Two of these plates, one on each slope of a bag sealer's lower jaw, hold the non-stick cloth and the metal saddle under it. Datum: midway between the plate's two screws, on the saddle's face; "up" is up the 45° slope.

- Screws: 2.9 mm tapping, pan head, 120 mm apart.
- The saddle's face is flat from 5 mm below the screws to 10.3 mm above, then turns outward by 4.5°.
- The cloth, 0.13 mm thick and 214 mm long, starts 7 mm above the screws and runs on up over the jaw. Its edge must be pinched, and not cut.
- The plate takes heat from the saddle, up to 70 °C, and gives it to the air.
- Bags and fingers slide over it; it stays visible and must not rust.
- Yearly need: 120,000.

A visible plate that is touched daily and must not rust suggests stainless steel; grade 430 is the cheaper choice and needs no coating. At 120,000 a year a progressive die pierces, blanks and bends it, and polishing then breaks the edges.

The plate is 0.5 mm thick and 200 mm long. Its flat runs from 6 mm below the screws to 9.7 mm above them, where the bend begins, so it covers all but the top 0.6 mm of the saddle's flat face for the heat and pinches 2.7 mm of cloth. That overlap is short, so the screws must be tight.

Above the flat, a 3.5 mm lip bends outward by 25° with a 1 mm inside radius. It keeps the sheared edge off the cloth and stiffens the plate between screws 120 mm apart. The holes are 3.4 mm, and the corners are rounded for the fingers.

CAD program (FreeCAD, mm):

```python
"""Clamp plate. Y runs up the slope and Z outward; z = 0 is the plate's underside, on the cloth, 0.13 mm above the saddle's face."""

from math import cos, radians, sin, tan

import FreeCAD as App
import Part
from FreeCAD import Vector

SCREW_HOLE = 3.4
CLAMP_L = 200
CLAMP_T = 0.5
CLAMP_R = 1
CLAMP_PITCH = 120
CLAMP_BELOW, CLAMP_ABOVE, CLAMP_LIP, CLAMP_BEND = 6, 10, 3.5, 25  # from the screws down to the edge and up to the bend's corner; the lip's length and its angle in degrees


CLAMP_PATH = [(-CLAMP_BELOW, CLAMP_T / 2), (CLAMP_ABOVE, CLAMP_T / 2), (CLAMP_ABOVE + CLAMP_LIP * cos(radians(CLAMP_BEND)), CLAMP_T / 2 + CLAMP_LIP * sin(radians(CLAMP_BEND)))]


def folded(path, t, r, bend):
    """The section of a sheet t thick whose middle follows path, with inside radius r."""
    a = radians(bend)
    start, corner, end = path
    cy = corner[0] - (r + t / 2) * tan(a / 2)
    cz = corner[1] + r + t / 2

    def on_bend(radius, angle):
        return Vector(0, cy + radius * sin(angle), cz - radius * cos(angle))

    dy, dz = t / 2 * sin(a), t / 2 * cos(a)
    start_under = Vector(0, start[0], start[1] - t / 2)
    start_over = Vector(0, start[0], start[1] + t / 2)
    end_under = Vector(0, end[0] + dy, end[1] - dz)
    end_over = Vector(0, end[0] - dy, end[1] + dz)
    edges = [
        Part.LineSegment(start_under, on_bend(r + t, 0)).toShape(),
        Part.Arc(on_bend(r + t, 0), on_bend(r + t, a / 2), on_bend(r + t, a)).toShape(),
        Part.LineSegment(on_bend(r + t, a), end_under).toShape(),
        Part.LineSegment(end_under, end_over).toShape(),
        Part.LineSegment(end_over, on_bend(r, a)).toShape(),
        Part.Arc(on_bend(r, a), on_bend(r, a / 2), on_bend(r, 0)).toShape(),
        Part.LineSegment(on_bend(r, 0), start_over).toShape(),
        Part.LineSegment(start_over, start_under).toShape(),
    ]
    return Part.Face(Part.Wire(edges))


def upright_edges(shape, y):
    """The edges of shape that run along Z at the given y."""
    return [
        e for e in shape.Edges
        if all(abs(v.Y - y) < 1e-6 for v in e.Vertexes)
        and abs(e.Vertexes[0].Z - e.Vertexes[-1].Z) > 1e-6
    ]


def clamp_plan(top):
    plan = Part.makeBox(CLAMP_L, top + CLAMP_BELOW, 5, Vector(-CLAMP_L / 2, -CLAMP_BELOW, 0))
    plan = plan.makeFillet(3, upright_edges(plan, -CLAMP_BELOW))
    plan = plan.makeFillet(1.5, upright_edges(plan, top))
    holes = [
        Part.makeCylinder(SCREW_HOLE / 2, 7, Vector(x, 0, -1))
        for x in (-CLAMP_PITCH / 2, CLAMP_PITCH / 2)
    ]
    return plan.cut(holes)


section = folded(CLAMP_PATH, CLAMP_T, CLAMP_R, CLAMP_BEND)
section.translate(Vector(-CLAMP_L / 2, 0, 0))
plate = section.extrude(Vector(CLAMP_L, 0, 0)).common(clamp_plan(CLAMP_PATH[-1][0] + 0.1))

result = plate
Part.show(result)
```
